We need the member that joins shoulder and elbow in a small robot arm. Each end fits over a tongue 26.95 mm square.

Measure from the 3 mm dowel in the shoulder's tongue. The elbow's dowel is 119 mm further along, and this distance sets the length of the arm. Both dowels enter from the left, seen from the shoulder, on the centreline. Each tongue ends 3.5 mm inboard of its dowel, and its fillets into solid metal begin at least 24.8 mm outboard. On both side faces each tongue has M4 threads 2.5 and 18.5 mm outboard of the dowel, 8 mm above and below the centreline.

Plastic covers need M2.5 threads on both sides, at 22.5 and 97.5 mm from the datum and 5 mm below the centreline. Bending reaches 35 N m in the upright plane. Keep it light, since the shoulder carries it. Yearly need: 1,000.

Square tube fits the tongues once its bore is broached, and keeps the elbow from rolling about the arm. I saw it from 32 mm stock in 6063, a common alloy for drawn and extruded tube, with a 3 mm wall. The bore is broached from 26 to 27 mm, which leaves a 2.5 mm wall and 0.05 mm over the tongues.

The length is 168 mm. That covers every thread and stops at least 0.3 mm short of the fillets at each end, so the saw cut sets nothing; the two dowel holes do.

At the screw holes the section still has about 39,300 mm⁴, so 35 N m gives 35,000 × 16 / 39,300 = 14 MPa. Over the whole length the tube bends by about 0.002 rad. A thinner wall would bear the load, but this one also takes the covers' M2.5 threads directly, with five and a half turns.

Sixteen plain 4.5 mm holes take the tongue screws. All holes are drilled in a jig, and the two for the dowels are reamed together with the tongues.

The part in CadQuery (millimetres):

```python
"""Upper arm tube. x runs from the shoulder's axis toward the elbow, and y up.
The shoulder's dowel, the datum, is at x = 102.5, y = -8; both dowels enter from -z, the left."""

import cadquery as cq

upper_length = 285
slip = 0.03
clearance = {2: 2.4, 2.5: 2.9, 3: 3.4, 4: 4.5, 5: 5.5}
pin_d = 3
beam_y = -8
block_x = 59
block_length = 28
tube_w, tube_wall, tube_corner, tube_end, tongue_length, tongue_screws = 32, 2.5, 2, 246, 28, (8, 8)
tongue_pin = 10.5
tube_start = block_x + block_length / 2 + 5
upper_cover_screws = ((125, beam_y - 5), (200, beam_y - 5))


def corners(middle, half):
    return [(middle[0] + i * half[0], middle[1] + j * half[1]) for i in (-1, 1) for j in (-1, 1)]


elbow_tongue_x = upper_length - tube_end + tongue_length / 2
elbow_points = corners((elbow_tongue_x, beam_y), tongue_screws)
block_tongue_x = tube_start + tongue_length / 2
block_points = corners((block_tongue_x, beam_y), tongue_screws)
tube_screw_points = block_points + [(upper_length - x, y) for x, y in elbow_points]
tube_pin_points = [(block_tongue_x + tongue_pin, beam_y), (upper_length - elbow_tongue_x - tongue_pin, beam_y)]

tube = (
    cq.Workplane("YZ", origin=(tube_start, beam_y, 0))
    .rect(tube_w, tube_w)
    .extrude(tube_end - tube_start)
    .edges("|X")
    .fillet(tube_corner)
    .faces(">X")
    .workplane()
    .rect(tube_w - 2 * tube_wall, tube_w - 2 * tube_wall)
    .cutThruAll()
)

# Screws pass both side walls; a dowel slips into the left wall only.
left = cq.Workplane("XY", origin=(0, 0, -tube_w / 2))
tube = tube.copyWorkplane(left).pushPoints(tube_screw_points).circle(clearance[4] / 2).cutBlind(tube_w)
tube = tube.copyWorkplane(left).pushPoints(tube_pin_points).circle((pin_d + slip) / 2).cutBlind(tube_wall)
tube = tube.copyWorkplane(left).pushPoints(upper_cover_screws).circle(2.5 / 2).cutBlind(tube_w)

result = tube
```
